At the top of a spraying robot's mist pipe, the flow has to split into four evenly spaced arms. You design the piece that joins them.

Datum: the pipe's upper end, on its axis. The pipe is PVC, 75 mm across with a 70.4 mm bore. The arms are PVC tubes, 20 mm across with a 17 mm bore, 90 degrees apart. They rise outward at 15 degrees, and their axes meet the pipe's axis 14 mm above the datum. Measured along an arm from that point, its inner end is at 33 mm and its tip at 207 mm.

Someone may catch an arm's tip with 50 N. Mist condenses inside, is weakly chlorinated, and must drain down the pipe. The piece stands in full view at the top of the robot. Yearly number: 200.

PVC cements to both pipe and arms, and stands the chlorine. The body is round, so it is turned from bar, and the four slanted sockets are drilled and reamed in a jig.

It is a cap 82 mm across and 65 mm high. The pipe enters a socket 75.2 mm wide and 18 mm deep. Above it is a chamber 66 mm wide, closed by a 7 mm roof. The chamber is narrower than the pipe's bore, so water drips from its edge into the pipe and no ledge holds it.

Between chamber and outside the wall is 8 mm, and that is all the length each 20.2 mm arm socket gets. A 50 N pull acts 165 mm from the hub, so the cement sees about 50 × 165 / (π × 10² × 8.3) = 3.2 MPa. This is the weak point and needs a pull test; a thicker wall would make a heavier head.

The top edge is rounded to 4 mm.

CAD program (FreeCAD, mm):

```python
"""Nozzle hub. z = 0 is its lower edge, 18 mm below the pipe's upper end."""

import FreeCAD as App
import Part
from FreeCAD import Vector

PIPE_D = 75
CEMENT = 0.2
NOZZLE_D, NOZZLE_H, NOZZLE_SOCKET, NOZZLE_BORE, NOZZLE_ROOF, NOZZLE_EDGE = 82, 65, 18, 66, 7, 4
ARM_D = 20
ARM_Z = 32
ARM_RISE = 15
ARM_COUNT = 4
ARM_PLACES = [
    App.Placement(
        Vector(0, 0, ARM_Z),
        App.Rotation(Vector(0, 0, 1), 360 * k / ARM_COUNT) * App.Rotation(Vector(0, 1, 0), 90 - ARM_RISE),
    )
    for k in range(ARM_COUNT)
]

SOCKET_R = (PIPE_D + CEMENT) / 2

part = Part.makeCylinder(NOZZLE_D / 2, NOZZLE_H)
part = part.makeFillet(NOZZLE_EDGE, [e for e in part.Edges if e.CenterOfMass.z > NOZZLE_H - 0.01])

part = part.cut(Part.makeCylinder(NOZZLE_BORE / 2, NOZZLE_H - NOZZLE_ROOF))
part = part.cut(Part.makeCylinder(SOCKET_R, NOZZLE_SOCKET))
part = part.cut(Part.makeCone(SOCKET_R + 1, SOCKET_R, 1))

for place in ARM_PLACES:
    arm = Part.makeCylinder((ARM_D + CEMENT) / 2, NOZZLE_D / 2, Vector(0, 0, ARM_D))
    part = part.cut(arm.transformed(place.toMatrix()))

result = part.removeSplitter()
Part.show(result)
```
